Something soft is needed between a battery and the metal tray below it, so that the case neither rattles nor creeps while a rover drives over rough ground.

The tray is a folded aluminium channel, 133 mm wide inside and 165 long, with inside bend radii of 2 mm. Its floor has a central opening of 84 × 120 with 10 mm corners, the 120 lying along the channel. The battery stands centred in it. Its base is 130 × 195, it weighs 9.2 kg, and a clamp holds it from above.

Jolts reach 5 g, which is about 450 N. Expect 0 to 40 °C and now and then some damp. There are two batteries in a rover and 40 rovers a year.

The part has to grip and damp, not carry much. EPDM sheet stands damp and these temperatures, and a laser cuts 80 a year without a die.

The outline is 128 × 160. The channel's floor is flat over only 133 − 2 × 2 = 129 mm, so 128 keeps the rubber from riding up the bends. Lengthways it stops 2.5 mm short of each end of the tray.

The middle is cut out to match the tray's opening, since rubber there would hang over a hole. The remaining frame has about 10,500 mm², so even 450 N presses with only 0.04 MPa. A thickness of 2 mm is therefore plenty, and it takes little of the clamp's height. The frame is glued to the tray and stays there when a battery is lifted out.

The model, in CadQuery:

```python
"""Battery pad."""

import cadquery as cq

BATTERY = (130, 195, 160)
PAD_T = 2
BATTERY_TRAY_L = 165
BATTERY_WINDOW = (84, 120)


def make_battery_pad():
    pad = (
        cq.Workplane("XY")
        .rect(BATTERY[0] - 2, BATTERY_TRAY_L - 5)
        .extrude(PAD_T)
        .edges("|Z")
        .fillet(3)
    )
    window = (
        cq.Workplane("XY")
        .rect(*BATTERY_WINDOW)
        .extrude(5, both=True)
        .edges("|Z")
        .fillet(10)
    )
    return pad.cut(window)


result = make_battery_pad()
```
